A short upright tube takes 280 MPa water from a junction block down to a swivel cap. Robots need 60 of them a year.

Heights count from the cap's top face:

- Cap: M14 × 1.5 port, 19 mm deep, with a 60° cone seat in its floor, 8.5 mm at the mouth. A lock nut, 7 mm high, sits on the cap.
- Block: the same cone seat, facing down at +75 mm. Its M26 × 1.5 port opens at +56 mm.
- A gland nut with a 14.3 mm bore is slid on from below. It screws into the block, with its nose at +71 mm and its head down to +43 mm.
- Both passages are 5 mm.
- The block's direction is set by other pipes, so tightening the tube must not turn it.
- Water pushes each end out of its seat with up to 15.9 kN.
- Salt water outside.

The two ends need different joints. The lower one is screwed into the cap, with an M14 × 1.5 thread behind its cone. The thread runs on to +11 mm, so the lock nut fits on it too. The upper end has a 20 mm collar that the gland nut presses up, so the block can keep its direction while the tube is turned in.

Between the chamfers, the gland bears on a ring from 14.9 to 19.4 mm, or 121 mm². There 15.9 kN gives 131 MPa.

I turn and drill it from hardened stainless bar, to 14 mm outside and 5 mm inside. Two flats, 12 mm across, lie from +20 to +32 mm, between lock nut and gland, for a spanner. Between the cones they are the thinnest section: with 12 over 5 mm the bore sees √3 × 280 × 36/29.75 = 587 MPa. So each tube is autofrettaged at 550 MPa and proof-tested at 420.

From tip to tip it is 97.5 mm long.

The model, in build123d:

```python
"""Riser. The cap's top face, from which the brief counts, lies at z = 282."""

from math import dist, radians, tan
from build123d import *

def taper(d0, d1):
    """The length of a 60 degree cone between two diameters."""
    return (d0 - d1) / 2 / tan(radians(30))


SWIVEL_CAP_TOP = 282
BLOCK_Z = 338
TUBE_D = 14
TUBE_BORE = 5
PORT_DEPTH = 19
COLLAR_END = 4
CONE, RISER_FLATS = (8.5, 6.5), (302, 314)
CUT = Mode.SUBTRACT


def block(xs, ys, zs, mode=Mode.ADD):
    with Locations((xs[0], ys[0], zs[0])):
        Box(xs[1] - xs[0], ys[1] - ys[0], zs[1] - zs[0], align=Align.MIN, mode=mode)


def outline(points, plane=Plane.XY):
    """A face through the points; a third number rounds that corner."""
    face = Face(Wire.make_polygon([(p[0], p[1], 0) for p in points]))
    for x, y, r in (p for p in points if len(p) > 2):
        face = face.fillet_2d(r, [v for v in face.vertices() if dist((v.X, v.Y), (x, y)) < 1e-6])
    return plane * (face if face.normal_at().Z > 0 else -face)


def turned(points, mode=Mode.ADD):
    """Revolves (diameter, z) points about z; a third number is a 45 degree chamfer at that corner."""
    flat, corners = [Vector(p[0] / 2, p[1]) for p in points], []
    for k, p in enumerate(points):
        neighbours = (flat[k - 1], flat[(k + 1) % len(flat)])
        corners += [flat[k] + (n - flat[k]).normalized() * p[2] for n in neighbours] if len(p) > 2 else [flat[k]]
    revolve(outline([(c.X, c.Y) for c in corners], Plane.XZ), Axis.Z, mode=mode)


def two_flats(across_flats, z0, z1):
    for s in (-1, 1):
        block(sorted((s * across_flats / 2, s * across_flats)), (-across_flats, across_flats), (z0, z1), CUT)


RISER_FLOOR = SWIVEL_CAP_TOP - PORT_DEPTH


def cone_end(floor, way, d, bore, cone=CONE):
    """A tube's end as it sits in the seat in a port's floor; way points from the floor to the mouth."""
    tip = floor - way * taper(*cone)
    return [(bore, tip), (cone[1], tip), (d, tip + way * taper(d, cone[1]))]


def collar_end(floor, way, d):
    """The same with a collar, on which a gland nut presses."""
    *tip, neck = cone_end(floor, way, CONE[0] + 1.2, TUBE_BORE)
    return [*tip, neck, (d, neck[1], 0.4), (d, floor + way * COLLAR_END, 0.3), (TUBE_D, floor + way * COLLAR_END)]


with BuildPart() as riser:
    turned(cone_end(RISER_FLOOR, 1, TUBE_D, TUBE_BORE) + collar_end(BLOCK_Z + PORT_DEPTH, -1, 20)[::-1])
    two_flats(12, *RISER_FLATS)

result = riser.part
```
